A wheel hub has a motor and planet gears on one fixed axle. This part holds the motor's stator, and its closed end is also one cheek of the planet carrier. Datum: the gear-side face, z = 0.
- Stator: 85 mm diameter, 23 long, bonded in from z = 16; its winding is 80.6 in diameter and starts at z = 10.5
- Rotor bearing: 22 x 6, z = 3 to 9; the sun gear, 14 in diameter, passes through
- Three needle bearings, 10 x 8, on radius 36 at 0, 120 and 240°
- Three 10 mm posts, seated 3 deep, with M5 screws: radius 36.3 at 60 and 300°, 37.3 at 180°
- Axle half at z = 54: spigot 85 x 3, six M5 on radius 48.5 from 30°, a 4 mm dowel at 0°
- The wheel's 118 mm bore turns round it and must not touch
- 140 N m peak about the axle; the stator's heat must get out
- 40 a year

Stator and rotor bearing must share one axis, or the air gap varies round the rotor. So I turn the cup from 6061-T6 bar and cut both seats in one chucking. Aluminium also leads the stator's heat away to the axle.

The bore is 85.05 mm, which leaves a thin film of glue, and steps down to 82.6 to give the stator a shoulder and its winding 1 mm of room. The outside is 110 mm, 4 mm clear of the turning bore. That leaves a wall of about 12.5 mm, enough for the M5 threads of the axle half.

The floor is 9 mm thick. The needle bearings press into seats that go right through it. Each post stands on the flat floor of a 3 mm seat, with 6 mm of M5 thread below. Lead-ins at the seats start the bearings and posts straight.

The model, in OpenSCAD:

```openscad
// Motor cup. Holds the stator; its floor is the second cheek of the planet carrier.
// Here z = 0 is the wheel's middle, and the gear-side face lies at z = -15: add 15 to get the brief's heights.

$fn = 96;

HUB_SCREWS = 6;
ROTOR_BEARING = [10, 22, 6];
NEEDLE = [6, 10, 8];
DOWEL = [4, 10, 4];
FLANGE_Z = 39;
CUP_R = 55;
FIRST_MODULE = 0.8;
SUN_TEETH = 15;
WHEEL_TEETH = 75;
PLANET_R = FIRST_MODULE * (SUN_TEETH + WHEEL_TEETH) / 2;
POST_R = [36.3, 37.3, 36.3];
POST_D = 10;
POST_SEAT = 3;
POST_LEAD_IN = 0.3;
CUP_Z = -15;
CUP_FLOOR = -6;
CUP_ROOM = 82.6;
CUP_SCREW_R = 48.5;
CUP_TAP = 10;
SUN_WAY = 18;
STATOR_Z = 1;
STATOR_D = 85;
PRESS = 0.02;
GLUE = 0.05;
LEAD_IN = 0.5;
PITCH = [[3, 0.5], [4, 0.7], [5, 0.8], [6, 1], [8, 1.25]];
eps = 0.01;

function polar(radius, count, start = 0) =
    [for (k = [0 : count - 1]) radius * [cos(start + 360 * k / count), sin(start + 360 * k / count)]];

// How deep the tap drill's full diameter goes under a thread.
function drill_depth(d, depth) = depth + 3 * lookup(d, PITCH);

// A blind tapped hole below the origin, with its tap drill's point.
module tapped(d, depth) {
    core = (d - lookup(d, PITCH)) / 2;
    deep = drill_depth(d, depth);
    rotate_extrude()
        polygon([[0, eps], [0, -deep - core * tan(31)], [core, -deep], [core, -depth], [d / 2, -depth], [d / 2, eps]]);
}

// A blind reamed hole below the origin, with what its drill leaves.
module reamed(d, depth) {
    core = d / 2 - 0.1;
    deep = depth + 0.6;
    rotate_extrude()
        polygon([[0, eps], [0, -deep - core * tan(20)], [core, -deep], [core, -depth], [d / 2, -depth], [d / 2, eps]]);
}

CUP_DOWEL = polar(CUP_SCREW_R, 1);
FRONT_BEARING_Z = CUP_FLOOR - ROTOR_BEARING[2];
CUP_BORE = [
    [STATOR_D / 2 + LEAD_IN, FLANGE_Z],
    [(STATOR_D + GLUE) / 2, FLANGE_Z - LEAD_IN],
    [(STATOR_D + GLUE) / 2, STATOR_Z],
    [CUP_ROOM / 2, STATOR_Z],
    [CUP_ROOM / 2, CUP_FLOOR],
    [ROTOR_BEARING[1] / 2 + LEAD_IN, CUP_FLOOR],
    [ROTOR_BEARING[1] / 2, CUP_FLOOR - LEAD_IN],
    [ROTOR_BEARING[1] / 2, FRONT_BEARING_Z],
    [SUN_WAY / 2, FRONT_BEARING_Z],
    [SUN_WAY / 2, CUP_Z]
];
POSTS = [for (k = [0 : 2]) polar(POST_R[k], 3, 60)[k]];

// A seat with a lead-in, above the origin.
module seat(r, depth, lead_in) {
    rotate_extrude()
        polygon([[0, -eps], [r + lead_in, -eps], [r + lead_in, 0], [r, lead_in], [r, depth], [0, depth]]);
}

// A reamed seat with a lead-in, above the origin.
module needle_seat(depth) {
    seat((NEEDLE[1] - PRESS) / 2, depth, LEAD_IN);
}

// A bored, flat-bottomed seat with a lead-in, above the origin.
module post_seat() {
    seat(POST_D / 2, POST_SEAT, POST_LEAD_IN);
}

module cup() {
    difference() {
        rotate_extrude($fn = 288)
            polygon(concat(CUP_BORE, [[CUP_R, CUP_Z], [CUP_R, FLANGE_Z]]));

        translate([0, 0, CUP_Z]) {
            for (p = polar(PLANET_R, 3))
                translate(p) needle_seat(CUP_FLOOR - CUP_Z + eps);
            for (p = POSTS)
                translate(p) {
                    translate([0, 0, -eps]) cylinder(d = 5, h = CUP_FLOOR - CUP_Z + 2 * eps);
                    post_seat();
                }
        }

        translate([0, 0, FLANGE_Z]) {
            for (p = polar(CUP_SCREW_R, HUB_SCREWS, 30))
                translate(p) tapped(5, CUP_TAP);
            for (p = CUP_DOWEL)
                translate(p) reamed(DOWEL[0], DOWEL[1] - DOWEL[2]);
        }
    }
}

cup();
```
